A drone's bait dispenser hangs on a level carbon tube at the nose, and comes off for service. This part carries it. Yearly need: 40. The datum is the tube's axis at mid-width; "up" runs along the dispenser's side plates, which lean back 30° from plumb, and "forward" is square to that.

- Tube: 20 mm outside, with two 3.4 mm cross holes 24 mm either side of the middle, running "up".
- The two side plates stand 80 mm apart inside. Each has 4.5 mm holes for M4 at (forward, up) = (64.8, -12.7), (39.8, -22.7) and (42.8, 7.3).
- The dispenser weighs 1.7 kg, with its centre of mass about 110 mm ahead of the tube. Landings reach 3 g.
- Room: a wall stands 74 mm forward. Above the tube, bait passes 18 mm from its axis. The motors' housing has a flat roof at "up" = -29.7, which runs from the wall back to 28 mm forward.
- The plates will be unscrewed many times.

The load is mostly twist: 1.7 kg at 3 g and 110 mm gives 5.5 N m about the tube. A sleeve over the full 80 mm, glued on, holds that with about 0.11 MPa in the glue. Two M3 bolts through the tube's holes back it up.

From the sleeve, webs run out to three bosses in a triangle at each end, which hold the side plates at their angle. The bosses take brass inserts for M4, in 5.6 mm holes, because threads cut in nylon would wear out with repeated service.

The sleeve is 28 mm across, so it stays 14 mm from the axis and leaves the bait its way. The front boss ends 71 mm forward, short of the wall. The lowest boss ends 28.7 mm down, 1 mm clear of the housing's roof. Ahead of the sleeve the middle 52 mm is open, which leaves two cheeks 14 mm thick. The shape is printed in PA12 powder, with the sleeve upright.

The model, in CadQuery:

```python
"""Hanger. Bonded and bolted on the tube; the side plates are screwed to inserts in its cheeks.

x runs across from mid-width, y back and z up along the side plates. The tube's axis lies at y = 127.8, z = 162.7.
"""

from math import atan2, cos, degrees, hypot, radians, sin, sqrt
import cadquery as cq

M3_CLEAR = 3.4
PRINT_PLAY = 0.3  # on the diameter, where a tube enters a printed fitting
INSERT_D, INSERT_L = 5.6, 8  # hole for an M4 heat-set insert, whose knurl of 6.3 melts into it
LEAD_IN = 0.5
FITTING_D = 27
BOLT_GRIP = 25
RAIL_Z = 343
RAIL_Y = (-196, 222)
RAIL_D = 20
DISPENSER_AT, DISPENSER_LEAN = (-388, 266), 30
INNER_W = 80
SIDE_TOP = 207
SIDE_IN = INNER_W / 2
INSERT_BOSS = 12
HANGER_BOSSES = ((63, 150), (88, 140), (85, 170))
BOSS_L = 12
HANGER_BOLT_X = 24
SIDES = (1, -1)


def polar(r, angle):
    return (r * cos(radians(angle)), r * sin(radians(angle)))


def band(a, ra, b, rb):
    """The band between the tangents of two circles, as a closed polygon."""
    way = degrees(atan2(b[1] - a[1], b[0] - a[0]))
    lean = degrees(atan2(ra - rb, sqrt(hypot(b[0] - a[0], b[1] - a[1]) ** 2 - (ra - rb) ** 2)))

    def touch(c, r, s):
        x, y = polar(r, way + s * (90 - lean))
        return (c[0] + x, c[1] + y)

    return [touch(a, ra, -1), touch(b, rb, -1), touch(b, rb, 1), touch(a, ra, 1), touch(a, ra, -1)]


# the rail's place, seen from the leaning dispenser
lean = radians(DISPENSER_LEAN)
dy, dz = RAIL_Y[0] - DISPENSER_AT[0], RAIL_Z - DISPENSER_AT[1]
HANGER_AT = (round(dy * cos(lean) - dz * sin(lean), 3), round(dy * sin(lean) + dz * cos(lean), 3))

profile = cq.Sketch().polygon([*HANGER_BOSSES, HANGER_BOSSES[0]])
for at in HANGER_BOSSES:
    profile = profile.polygon(band(HANGER_AT, FITTING_D / 2 + 0.5, at, INSERT_BOSS / 2))
for at in HANGER_BOSSES[1:]:
    profile = profile.polygon(band(HANGER_BOSSES[0], INSERT_BOSS / 2, at, INSERT_BOSS / 2))
profile = (
    profile.push([HANGER_AT]).circle(FITTING_D / 2 + 0.5).reset()
    .push(list(HANGER_BOSSES)).circle(INSERT_BOSS / 2).reset()
    .clean()
)

hanger = cq.Workplane("YZ").placeSketch(profile).extrude(SIDE_IN, both=True)

# the gap between the cheeks
hanger = hanger.cut(
    cq.Workplane("XY").box(
        INNER_W - 2 * BOSS_L - 4,
        HANGER_AT[0] - FITTING_D / 2 - 1,
        SIDE_TOP,
        centered=(True, False, False),
    )
)

# the bore for the tube, with a lead-in at each end
seat_r = (RAIL_D + PRINT_PLAY) / 2
hanger = hanger.cut(
    cq.Workplane("XY", origin=(0, *HANGER_AT))
    .polyline([
        (-SIDE_IN, 0),
        (-SIDE_IN, seat_r + LEAD_IN),
        (-SIDE_IN + LEAD_IN, seat_r),
        (SIDE_IN - LEAD_IN, seat_r),
        (SIDE_IN, seat_r + LEAD_IN),
        (SIDE_IN, 0),
    ])
    .close()
    .revolve(360, (0, 0), (1, 0))
)

# M3 holes across the tube joint, with a spot face at each end
bolts = [(s * HANGER_BOLT_X, 0) for s in SIDES]
hanger = hanger.cut(
    cq.Workplane("XY", origin=(0, *HANGER_AT))
    .pushPoints(bolts)
    .circle(M3_CLEAR / 2)
    .extrude(BOLT_GRIP, both=True)
)
for s in SIDES:
    hanger = hanger.cut(
        cq.Workplane("XY", origin=(0, HANGER_AT[0], HANGER_AT[1] + s * BOLT_GRIP / 2))
        .pushPoints(bolts)
        .circle(12 / 2)
        .extrude(s * 8)
    )

# holes for the inserts
for s in SIDES:
    hanger = hanger.cut(
        cq.Workplane("YZ", origin=(s * SIDE_IN, 0, 0))
        .pushPoints(HANGER_BOSSES)
        .circle(INSERT_D / 2)
        .extrude(-s * (INSERT_L + 1))
    )

result = hanger
```
